Holds a round cable socket upright on a vehicle's electrics tray, so that the tray can be wired on the bench and plugged in later. Two per vehicle, 400 a year.

Datum: the face on which the socket's flange lies, and the tray's top. The socket's axis is level, 44 mm above the tray. Its barrel is 35 mm across with an M35 thread; the flange is 44 mm across, and a nut of 41 mm across flats tightens from the far side, where the barrel stands out by 18 mm to the tray's end. The tray has two M4 threads 12 mm behind the datum face, on the flange's side, 20 mm apart.

Pushing a plug home takes up to 50 N along the axis. The place is dry and indoors.

A plug pushed at 44 mm height bends the upright where it meets its foot. In 2 mm sheet, 36 mm wide, the modulus is 24 mm³, so 50 N gives about 90 MPa. 5052-H32 bears that, and it folds without cracking.

The upright ends in a disc of 24 mm radius round a 35.2 mm hole. That leaves a ring 6.4 mm wide, enough to seat both the flange and the nut all round.

The foot turns back under the flange's side, away from the plug, where a key reaches its two screws from above before the socket is wired. It is 20 mm long with 4.5 mm holes, and its free corners are rounded by 3 mm. One laser cut and one fold make the part.

CAD program (build123d, mm):

```python
"""Socket bracket. Stands on the tray; an end socket's flange lies against it at X = 0."""

from build123d import *

SHEET = 2
CLEAR = {3: 3.4, 4: 4.5, 5: 5.5, 6: 6.6, 8: 9}  # ISO 273 clearance holes
LANE_Z = 180
LANE_HOLE = 35.2
TRAY_Z = 136
MOUNT_W = 36
MOUNT_R = 24
MOUNT_FOOT = 20
MOUNT_SCREWS = (12, 20)
X = Vector(1, 0, 0)


def facing(point, way):
    """A place at the point, with its Z along the way."""
    return Plane(origin=point, z_dir=way).location


def round_off(sketch, point, radius):
    fillet(sketch.vertices().sort_by_distance(Vector(point))[0], radius)


def folded(points, t, radius=None):
    """The section of sheet t thick that lies to the left of the points. Its bends have the inside radius t unless given."""
    line = [Vector(p) for p in points]
    ways = [(b - a).normalized() for a, b in zip(line, line[1:])]
    lefts = [Vector(-w.Y, w.X) for w in (ways[0], *ways, ways[-1])]
    other = [p + (a + b) * (t / (1 + a.dot(b))) for p, a, b in zip(line, lefts, lefts[1:])]
    with BuildSketch() as section:
        Polygon(*line, *other[::-1], align=None)
        for k in range(1, len(line) - 1):
            inside, outside = (other[k], line[k]) if ways[k - 1].cross(ways[k]).Z > 0 else (line[k], other[k])
            round_off(section, inside, radius or t)
            round_off(section, outside, (radius or t) + t)
    return section.sketch


def grid(dx, dy, x=0, y=0):
    """The corners of a rectangle of holes, or its two ends."""
    return sorted({(x + i * dx / 2, y + j * dy / 2) for i in (-1, 1) for j in (-1, 1)})


def bores(points, d):
    """Holes along Z, right through a part."""
    with Locations(*points):
        Hole(d / 2)


height = LANE_Z - TRAY_Z
with BuildPart() as bracket:
    extrude(Plane.XZ * folded([(-MOUNT_FOOT, 0), (SHEET, 0), (SHEET, height)], SHEET), amount=MOUNT_W / 2, both=True)
    with BuildSketch(Plane.YZ), Locations((0, height)):
        Circle(MOUNT_R)
    extrude(amount=SHEET)
    fillet(bracket.edges().filter_by(Axis.Z).group_by(Axis.X)[0], 3)
    bores([facing((0, 0, height), X)], LANE_HOLE)
    bores(grid(0, MOUNT_SCREWS[1], -MOUNT_SCREWS[0]), CLEAR[4])

result = bracket.part
```
